- Fixed to the back of a cabinet's door handle. A padlock through it and through a fixed tab on the door stops the handle turning.
- Distances are down from the spindle's axis and out from the door's face, with the handle latched and hanging down.
- Handle: flat bar of stainless steel, 25 mm wide, with its back face 44 mm out. The hand grips it about 100 mm down.
- Fixed tab: from 43.5 to 46 mm down, its tip 33.7 mm out. Its corners reach 49 mm from the axis. Its 10.5 mm hole is centred 24 mm out.
- The handle turns 90°, and this part must pass the tab freely.
- Padlock shackle: 9.5 mm. It must still go in with the handle 3° off plumb.
- Load: a forced twist of 20 N m, about 50 mm from the axis, is 400 N sideways.
- Outdoor use; the padlock rubs on it. Make 400 a year.

The eye has to meet the tab closely when latched and miss it when turning. A single bend gives both a foot for the weld and a plate for the shackle. It is laser cut from 2.5 mm stainless 304, which welds to the stainless handle and needs no paint for a padlock to rub off.

The foot runs 22 mm toward the spindle, which leaves the handle below it free for the hand. At 24 mm wide it stays within the 25 mm bar.

The plate hangs from 49.5 to 52 mm below the axis. That is 3.5 mm from the tab when latched, and just outside the tab's corners as the handle turns.

The hole is a slot, 15 mm across and 10.5 mm high, centred 24 mm out. At 3° off plumb it has moved 51 × sin 3° = 2.7 mm, and a 9.5 mm shackle has 2.75 mm to either side. A round 10.5 mm hole would leave only 0.5 mm.

The plate reaches 30 mm toward the door, which leaves 4.75 mm of metal beyond the slot.

The part in build123d (millimetres):

```python
"""Padlock eye. The origin is on the handle's back face, 44 out from the door's face and 52 below the spindle's axis.
y points up toward the spindle, z out of the door."""

from build123d import *

HANDLE_OUT = 50
HANDLE_T = 6
PLATE_T = 2.5
EYE_W = 24
EYE_LEG = 22
EYE_REACH = 30
PADLOCK_D, PADLOCK_OUT = 10.5, 24  # for a 3/8 in shackle
EYE_SLOT = 15  # takes the shackle with the handle 3 degrees off plumb


def bent(t, *points, r=None):
    """Section of sheet t thick that lies to the left of the path, with inside radius r."""
    r, path = r or t, [Vector(point) for point in points]
    left = [Vector(0, 0, 1).cross(b - a).normalized() for a, b in zip(path, path[1:])]
    turns = list(zip(left[:1] + left, left + left[-1:]))
    other = [p + (a + b) * t / (1 + a.dot(b)) for p, (a, b) in zip(path, turns)]
    with BuildSketch(mode=Mode.PRIVATE) as section:
        Polygon(*path, *other[::-1], align=None)
        for p, q, (a, b) in list(zip(path, other, turns))[1:-1]:
            for corner, radius in zip((p, q) if a.cross(b).Z < 0 else (q, p), (r, r + t)):
                fillet(section.vertices().sort_by_distance(corner)[0], radius)
    return section.sketch


with BuildPart() as eye:
    with BuildSketch(Plane.YZ):
        add(bent(PLATE_T, (EYE_LEG, 0), (0, 0), (0, -EYE_REACH)))
    extrude(amount=EYE_W / 2, both=True)
    fillet(eye.edges().filter_by(Axis.Y).group_by(Axis.Z)[0], 2)
    with BuildSketch(Plane.XZ):
        with Locations((0, PADLOCK_OUT - HANDLE_OUT + HANDLE_T)):
            SlotOverall(EYE_SLOT, PADLOCK_D)
    extrude(amount=-PLATE_T, mode=Mode.SUBTRACT)

result = eye.part
```
